Filter basket for a pool cleaner: 3.7 litres of wet debris, 40 N, walls of glued-on 100 µm mesh; 20,000 a year. Datum: pump axis, x across, y along (front minus), z up from the pool floor, mm.
- Hangs in a hood opening 213.2 × 253.2, top face z 213.3. The lid's seal lands on a 221 × 258 rectangle at z 216.3. The basket lifts out between screw tabs at x ±113.5 and through a shell opening that ends at y ±134, or at ±153 within x ±33.
- Water comes up at the front through x ±89.5, y −111.5 to −90. A sponge collar, x ±97, y −119 to −83, wants a flat face at z 181. A check flap must cover the inlet.
- Pump in the middle: radius 56.4 up to z 109, 46 to z 175, 39.5 above; a sponge ring, 83 across, at z 226 to 231 seals against the basket. A clogged mesh takes the pump's whole suction, 0.1 bar.
- Keep above z 98; a cable plug stands at x 101 to 123 up to z 130.
- Two catches, 24 wide with a spring beside them to x 18 at the rear and x −18 at the front, hook outward at z 213.3 from y ±144.5 to ±148.

The pump takes the middle, so the basket is a box round a cone. The cone narrows from 60.5 mm radius at the floor to 41.8 at the top, where it squeezes the sponge ring. Level with the rim, about 3.6 litres remain, and the rest finds room under the lid.

The walls taper by 5°. That lets the basket lift out easily, clears the cable plug and frees it from the mould. At the front it steps up over the duct to a shelf at z 181, which presses the collar. The inlet's rim rises 8 mm above the shelf's top, to z 191, as a seat for the flap, with four pegs to hang it on.

I mould it in ABS, which is tough and takes glue. Walls are 2 mm; slides form large windows in all four, and sixteen ribs carry the cone's mesh. A clogged mesh sets the size of this frame. At 0.1 bar each of eight cone ribs, 6 × 2 mm over 98 mm, would carry 40 N and see over 80 MPa, twice what ABS bears. Sixteen, 3 mm deep above z 110, carry 20 N each and see about 20 MPa. Below z 110 they are 2 mm deep, to clear the pump. The ring above them is just thicker at its foot than they are deep, so that their ends don't catch the mould's core.

Bars of 5 × 2 mm between the walls' windows would fare no better than eight ribs. So upright bars, 8 mm wide and 5 mm deep, stand behind the mesh every 42 to 44 mm, and each carries up to 44 N over 100 mm. They keep within x ±106 and y ±126 to pass the hood, which thins them above z 182, to 2.7 mm at the top of the windows; there they see just over 20 MPa. The nearest to the cable plug begins at y 13, and the plug ends at y 11. At the front the bars are only 65 mm long, so 3 mm is deep enough and keeps them 3 mm from the collar. The 5 mm bars set the mould's cooling time, which 20,000 a year can bear.

The floor is 3 mm thick, down to z 99, and whole beside the cone. In a 2 mm floor, windows there would leave a 5 × 2 mm bar on each side, 19 mm long, which would take about 50 N from cone and floor and see over 100 MPa. With the same 50 N, a 40 mm wide strip of the whole floor, 35 mm from cone to wall, sees about 15 MPa.

At each end a bridge extends the rim to y 151, with a slot that leaves a 6 mm bar for the catch. With up to 25 N on each, the basket's own weight included, the bridge's root, 27 mm wide beside the slot and 3 mm thick, sees about 10 MPa.

CAD program (FreeCAD, mm):

```python
"""Basket."""

import math
import FreeCAD as App
import Part
from FreeCAD import Vector

WALL = 3.0
FINE_DRAFT = 0.6  # ribs, bores and seats
CATCH_Y = 146.0
CATCH_W = 24.0
CATCH_BAR = -1.0
BASKET_Z, BASKET_TOP, BASKET_WALL, BASKET_DRAFT = 100.0, 216.3, 2.0, 5.0
BASKET_PLAN, BASKET_RIM = [(106, -126, 14), (106, 126, 14)], 6.0
BASKET_STEP, SHELF_Z = (-72.0, -79.0), 181.0  # the front wall at the floor and under the shelf
BASKET_UNDER = 99.0  # the underside of the floor, which is thicker than the walls
BAR_W, BAR_T, FRONT_BAR_T = 8.0, 5.0, 3.0  # upright bars behind the walls' meshes; those at the front clear the collar
CONE_R = (60.5, 41.8)
CONE_TOP = 232.0
CONE_RIBS, CONE_RIB_T = 16, 3.0  # their depth above the foot of the mesh
CONE_FOOT_Z, CONE_FOOT_T, CONE_SHUT_OFF = 110.0, 1.6, (1.65, 0.15)  # the band behind the foot of its mesh; how deep its ribs are widest
MESH_LAP = 4.0
MESH_Z = (108.0, 158.0, 208.0)
SIDE_MESH_Y = 17.0
FLAP_Z = SHELF_Z + 10
FLAP_PEGS = [(x, -116.6) for x in (-66, -22, 22, 66)]
SHELF_SLOT = (89.5, -111.5, -90.0)
PEG_D = 3.4
ORIGIN, X_AXIS, Y_AXIS, Z_AXIS = Vector(0, 0, 0), Vector(1, 0, 0), Vector(0, 1, 0), Vector(0, 0, 1)
FLAT = App.Placement()
SIDE = App.Placement(ORIGIN, App.Rotation(Y_AXIS, Z_AXIS, X_AXIS, "ZXY"))  # sketch plane: (y, z) drawn along +x


def slope(degrees):
    return math.tan(math.radians(degrees))


def mirrored(half):
    """A whole outline from its right half."""
    return [*half, *((-c[0], *c[1:]) for c in reversed(half) if c[0])]


def rectangle(u0, u1, v0, v1, radius=0):
    return [(u0, v0, radius), (u1, v0, radius), (u1, v1, radius), (u0, v1, radius)]


def sketch(corners, height=0.0, plane=FLAT, inset=0.0):
    """The wire of an outline, height above the plane and set in by inset; a radius that doesn't fit is made smaller."""
    points = [Vector(c[0], c[1], 0) for c in corners]
    count = len(points)
    hand = math.copysign(1, sum(points[k - 1].cross(points[k]).z for k in range(count)))
    ways = [(points[(k + 1) % count] - points[k]).normalize() for k in range(count)]
    turns = [math.atan2(ways[k - 1].cross(ways[k]).z, ways[k - 1].dot(ways[k])) for k in range(count)]
    points = [p + Vector(0, 0, hand).cross(ways[k - 1] + ways[k]) * (inset / (1 + math.cos(turns[k]))) for k, p in enumerate(points)]
    radii = [max(c[2] - inset * math.copysign(1, hand * t), 0.3) if len(c) > 2 and c[2] and abs(t) > 1e-4 else 0 for c, t in zip(corners, turns)]
    wanted = [r * math.tan(abs(t) / 2) for r, t in zip(radii, turns)]
    fits = [min(1, 0.99 * (points[(k + 1) % count] - points[k]).Length / (wanted[k] + wanted[(k + 1) % count] + 1e-9)) for k in range(count)]
    legs = [w * min(fits[k - 1], fits[k]) for k, w in enumerate(wanted)]

    def place(p):
        return plane.multVec(p + Vector(0, 0, height))

    edges = []
    for k, p in enumerate(points):
        if legs[k]:
            middle = p + (ways[k] - ways[k - 1]).normalize() * (legs[k] * math.tan(abs(turns[k]) / 4))
            edges.append(Part.Arc(place(p - ways[k - 1] * legs[k]), place(middle), place(p + ways[k] * legs[k])).toShape())
        following = (k + 1) % count
        edges.append(Part.LineSegment(place(p + ways[k] * legs[k]), place(points[following] - ways[k] * legs[following])).toShape())
    return Part.Wire(edges)


def prism(corners, start, end, draft=0.0, plane=FLAT, inset=0.0):
    """An outline drawn from start to end along the plane's normal; it narrows toward end by draft."""
    base = sketch(corners, start, plane, inset)
    if draft:
        return Part.makeLoft([base, sketch(corners, end, plane, inset + abs(end - start) * slope(draft))], True, True)
    return Part.Face(base).extrude(plane.Rotation.multVec(Z_AXIS) * (end - start))


def turned(profile):
    """A profile (r, z) turned about z."""
    points = [Vector(-r, 0, z) for r, z in profile]  # on the -x side, so that the seam is clear of a rib along +x
    return Part.Face(Part.makePolygon(points + points[:1])).revolve(ORIGIN, Z_AXIS, 360)


def half_turn(body):
    return body.rotated(ORIGIN, Z_AXIS, 180)


def around(body, count):
    return [body.rotated(ORIGIN, Z_AXIS, 360 * k / count) for k in range(count)]


def cone_r(z):
    return CONE_R[0] + (CONE_R[1] - CONE_R[0]) * (z - BASKET_Z) / (CONE_TOP - BASKET_Z)


def cone_ring(inner, outer, z0, z1):
    """A band of the central cone, between two distances from its outer surface."""
    return turned([(cone_r(z0) + inner, z0), (cone_r(z0) + outer, z0), (cone_r(z1) + outer, z1), (cone_r(z1) + inner, z1)])


def basket_form(inset=0.0):
    """A tapered box, stepped at the front to pass over the duct."""
    low, high = BASKET_STEP
    form = prism(mirrored(BASKET_PLAN), BASKET_TOP, BASKET_Z + inset, BASKET_DRAFT, inset=inset)
    return form.cut(prism([(-200, BASKET_Z), (low, BASKET_Z), (high, SHELF_Z), (-200, SHELF_Z)], -120, 120, plane=SIDE, inset=-inset))


def basket_wall(which):
    """The inner face of the side, rear or front wall (u along it, v up from the floor, the normal inward) and its mesh's extent."""
    (x, y, _), (low, high) = BASKET_PLAN[1], BASKET_STEP
    lean = slope(BASKET_DRAFT) if which != "front" else (low - high) / (SHELF_Z - BASKET_Z)
    fall = BASKET_WALL + (BASKET_TOP - BASKET_Z) * lean
    origin, inward, span = {"side": (Vector(x - fall, SIDE_MESH_Y, BASKET_Z), Vector(-1, 0, lean), 83),
                            "rear": (Vector(0, y - fall, BASKET_Z), Vector(0, -1, lean), 88),
                            "front": (Vector(0, low + BASKET_WALL, BASKET_Z), Vector(0, 1, lean), 88)}[which]
    top = (SHELF_Z - 8 if which == "front" else MESH_Z[-1]) - BASKET_Z
    along = Z_AXIS.cross(inward)
    return App.Placement(origin, App.Rotation(along, inward.cross(along), inward, "ZXY")), span, top


def basket_windows(which):
    plane, span, top = basket_wall(which)
    bottom, middle = MESH_Z[0] - BASKET_Z, MESH_Z[1] - BASKET_Z
    rows = [(bottom, top)] if which == "front" else [(bottom, middle - 2.5), (middle + 2.5, top)]
    return [prism(rectangle(s * 2.5, s * (span - MESH_LAP), v0, v1, 5), 0.2, -4, -12, plane) for s in (1, -1) for v0, v1 in rows]


def basket_bars(which):
    """Upright bars behind a wall's mesh, from the floor to the rim or shelf; they keep within the plan, so that they pass the hood."""
    plane, span, _ = basket_wall(which)
    pitch, depth = (span - MESH_LAP + BAR_W / 2) / 2, FRONT_BAR_T if which == "front" else BAR_T
    top = (SHELF_Z if which == "front" else BASKET_TOP - WALL) - BASKET_Z + 1.5
    plan = prism(mirrored(BASKET_PLAN), BASKET_UNDER, BASKET_TOP)
    return [prism(rectangle(u - BAR_W / 2, u + BAR_W / 2, 0, top), -0.05, -depth, FINE_DRAFT, plane).common(plan) for u in (-pitch, 0, pitch)]


FLOOR_WINDOW = [(2.5, 72, 4), (31, 72, 4), (62, 43, 4), (88, 43, 4), (88, 108, 5), (2.5, 108, 4)]  # one of two behind the cone; beside it the floor is whole


def cone_shut_off(z):
    """The radius at which the cone's ribs are widest."""
    low, high = CONE_SHUT_OFF
    return cone_r(z) - low - (high - low) * (z - CONE_FOOT_Z) / (MESH_Z[-1] - CONE_FOOT_Z)


def cone_rib(half=3.0, flank=0.2):
    sections = []
    for z in (BASKET_Z, MESH_Z[-1] + 1):
        side = [(r, half - flank * abs(r - cone_shut_off(z))) for r in (cone_r(z) + 1, cone_shut_off(z), cone_r(z) - CONE_RIB_T)]
        sections.append(sketch([*side, *((r, -v) for r, v in reversed(side))], z))
    rib = Part.makeLoft(sections, True, True)
    rib = rib.common(cone_ring(-5, -0.05, BASKET_Z, CONE_TOP))
    return rib.cut(cone_ring(-10, -BASKET_WALL, BASKET_UNDER, CONE_FOOT_Z))  # shallower beside the pump's foot


def cone_head():
    """The ring above the cone's mesh; its thick foot hides the ribs' ends, which would catch the mould's core."""
    foot, thin, wall = MESH_Z[-1], MESH_Z[-1] + 12, BASKET_WALL + 0.1
    return turned([(cone_r(foot) - CONE_RIB_T - 0.2, foot), (cone_r(foot), foot), (cone_r(CONE_TOP), CONE_TOP),
                   (cone_r(CONE_TOP) - wall, CONE_TOP), (cone_r(thin) - wall, thin)])


floor, bar = BASKET_Z + BASKET_WALL, CATCH_Y + CATCH_BAR
bridge = prism(mirrored([(31, 126), (29, bar + 6, 3)]), BASKET_TOP - WALL, BASKET_TOP)
rim, left, right = BASKET_PLAN[1][1] + BASKET_RIM - 1, -CATCH_W / 2 - 1.5, CATCH_W / 2 + 7.5
slot = prism([(left, rim), (right, rim), (right, bar + 1.2), (right - 4, bar + 1.2), (right - 6, bar), (left, bar)], BASKET_TOP - 4, BASKET_TOP + 1)
inlet, side_windows, side_bars = rectangle(-SHELF_SLOT[0], *SHELF_SLOT, 3), basket_windows("side"), basket_bars("side")

basket = basket_form()
underside = min(basket.Faces, key=lambda f: f.CenterOfMass.z)
basket = basket.fuse([
    underside.extrude(Vector(0, 0, BASKET_UNDER - BASKET_Z)),  # thickens the floor from below
    prism(mirrored(BASKET_PLAN), BASKET_TOP - WALL, BASKET_TOP, inset=-BASKET_RIM),
    bridge, half_turn(bridge)]).removeSplitter()
basket = basket.cut(basket_form(BASKET_WALL))
basket = basket.cut([slot, half_turn(slot)])
basket = basket.cut([*side_windows, *(w.mirror(ORIGIN, X_AXIS) for w in side_windows), *basket_windows("rear"), *basket_windows("front")])
basket = basket.cut([prism([(s * u, *rest) for u, *rest in FLOOR_WINDOW], BASKET_UNDER - 1, floor + 1) for s in (1, -1)])
basket = basket.fuse([*side_bars, *(b.mirror(ORIGIN, X_AXIS) for b in side_bars), *basket_bars("rear"), *basket_bars("front")]).removeSplitter()

# The inlet's raised rim is the seat of the check flap, which hangs on four pegs
seat = prism(inlet, FLAP_Z, SHELF_Z + 1, -FINE_DRAFT, inset=-1.8)
within = basket_form(1)
webs = [prism(rectangle(x - 0.8, x + 0.8, -130, SHELF_SLOT[1]), FLAP_Z, SHELF_Z + 1, -FINE_DRAFT).common(within) for x, _ in FLAP_PEGS]
peg_h = FLAP_Z + 3.5 - (SHELF_Z + 1)
pegs = [Part.makeCone(PEG_D / 2, PEG_D / 2 + peg_h * slope(FINE_DRAFT), peg_h, Vector(x, y, FLAP_Z + 3.5), Vector(0, 0, -1)) for x, y in FLAP_PEGS]
basket = basket.fuse([seat, *webs, *pegs]).removeSplitter()
basket = basket.cut(prism(inlet, FLAP_Z, SHELF_Z, FINE_DRAFT))

basket = basket.cut(Part.makeCone(cone_r(BASKET_UNDER) - 0.5, cone_r(CONE_FOOT_Z) - 0.5, CONE_FOOT_Z - BASKET_UNDER, Vector(0, 0, BASKET_UNDER)))
basket = basket.fuse([cone_ring(-CONE_FOOT_T, 0, BASKET_UNDER, CONE_FOOT_Z), *around(cone_rib(), CONE_RIBS), cone_head()]).removeSplitter()

result = basket
Part.show(result)
```
